A status LED at the back of a drive bay has to be seen at the tray's front, 135 mm away, without any wiring. Datum: x rearward from the front, y left, z up; mm.
- LED face: x 134.8, y −36.5, z 10.6.
- Front window: 1.8 square, y −35.1, z 11.1, x 0 to 1.5, with a 30 degree funnel behind it, 1.5 long.
- Metal groove: 1.5 wide, centred on y −36.55, z 10.6, from x 37.5 to 133.5, partly covered by tabs. Free room to step sideways from x 25 to 37.5.
- Shield panel: front face at x 24.5, with an edge at y −33.6 that the pipe passes on the outside.
- Slides in from the front before the window's part is fitted; afterwards it must not move forward or back.
- Indoor air; 200,000 a year.

Light stays in a clear bar as long as the bar is smooth and bends gently. I mould it in acrylic in a polished tool, with an even section 1.2 square that slides in the 1.5 groove with 0.15 a side.

The pipe steps 1.45 sideways between x = 25 and 37.5 by two arcs of 27 radius, 23 times its thickness. The 0.5 change of height is spread over 21 and is gentler still. The rear end stops at x = 133.5, 1.3 from the LED.

At the front it grows to a 1.6 square lens that fills the window and ends flush. Two small features fix it lengthwise: a wedge behind the lens seats in the funnel and stops it going forward, and a lug 0.3 in front of the shield panel stops it going back. Both ends have 0.15 chamfers.

CAD program (OpenSCAD, mm):

```openscad
// Upper light pipe.

$fn = 96;

WIDTH = 76.4;  // of the plastic front
HEIGHT = 15.5;
DEPTH = 24.5;
SIDE = WIDTH / 2;
DRIVE_GAP = 70.1;
INNER = DRIVE_GAP / 2;
TIP_X = 133.5;
LENS = 1.6;
LENS_L = 1.5;
LENS_Y = -35.1;
LENS_Z = [11.1, 2.4];
PIPE = 1.2;
GROOVE = 1.5;
BRIDGE_T = 0.75;
LUG = 1.2;
PIPE_Y = -INNER - BRIDGE_T - GROOVE / 2;
PIPE_Z = [10.6, 7.8];
JOG_X = [25, 37.5];
DIP_X = [4, 25];
LUG_X = DEPTH - 0.3 - LUG / 2;
FUNNEL_L = 1.5;
FUNNEL_ANGLE = 30;
PIPE_BEVEL = 0.15;

eps = 0.01;

// The point so far along, and to the left of, a ray from origin.
function polar(origin, along, angle, across = 0) =
    origin + along * [cos(angle), sin(angle)] + across * [-sin(angle), cos(angle)];

// A band along x, PIPE wide, that steps from one level to another by two arcs.
// Its far end is bevelled; its near end reaches into the lens.
module s_curve(xs, levels, ends = [LENS_L - eps, TIP_X]) {
    r = PIPE / 2;
    run = (xs[1] - xs[0]) / 2;
    rise = (levels[1] - levels[0]) / 2;
    slope = 2 * atan2(rise, run);
    bend = (run * run + rise * rise) / (2 * rise);  // signed radius of the centre line
    steps = $fn / 4;

    // Centre line as [point, heading, half width]
    spine = [
        [[ends[0], levels[0]], 0, r],
        for (i = [0 : steps])
            let (a = slope * i / steps)
            [[xs[0] + bend * sin(a), levels[0] + bend * (1 - cos(a))], a, r],
        for (i = [steps - 1 : -1 : 0])
            let (a = slope * i / steps)
            [[xs[1] - bend * sin(a), levels[1] - bend * (1 - cos(a))], a, r],
        [[ends[1] - PIPE_BEVEL, levels[1]], 0, r],
        [[ends[1], levels[1]], 0, r - PIPE_BEVEL]
    ];

    polygon([
        for (s = spine) polar(s[0], 0, s[1], -s[2]),
        for (i = [len(spine) - 1 : -1 : 0])
            let (s = spine[i])
            polar(s[0], 0, s[1], s[2])
    ]);
}

which = 0;

lens_z = LENS_Z[which];
z = PIPE_Z[which];

module plan() {
    linear_extrude(HEIGHT)
        s_curve(JOG_X, [LENS_Y, PIPE_Y]);
}

module elevation() {
    rotate([90, 0, 0])
        linear_extrude(SIDE)
            s_curve(DIP_X, [lens_z, z]);
}

module lens() {
    face = LENS - 2 * PIPE_BEVEL;
    translate([0, LENS_Y, lens_z])
        hull() {
            translate([0, -face / 2, -face / 2])
                cube([LENS_L, face, face]);
            translate([PIPE_BEVEL, -LENS / 2, -LENS / 2])
                cube([LENS_L - PIPE_BEVEL, LENS, LENS]);
        }
}

module pipe() {
    intersection() {
        plan();
        elevation();
    }
    lens();
}

// A wedge that seats in the housing's funnel and a lug before the EMI panel trap it
module wedge() {
    seat = [LENS_L, LENS_Y - LENS / 2];
    crest = polar(seat, 1, -FUNNEL_ANGLE);
    translate([0, 0, lens_z])
        linear_extrude(PIPE, center = true)
            polygon([
                [LENS_L - eps, LENS_Y],
                seat,
                crest,
                [LENS_L + FUNNEL_L, crest[1]],
                [LENS_L + FUNNEL_L, LENS_Y]
            ]);
}

module lug() {
    translate([LUG_X, LENS_Y + LUG, z])
        cube([LUG, 1.5 * LUG, PIPE], center = true);
}

union() {
    pipe();
    wedge();
    lug();
}
```
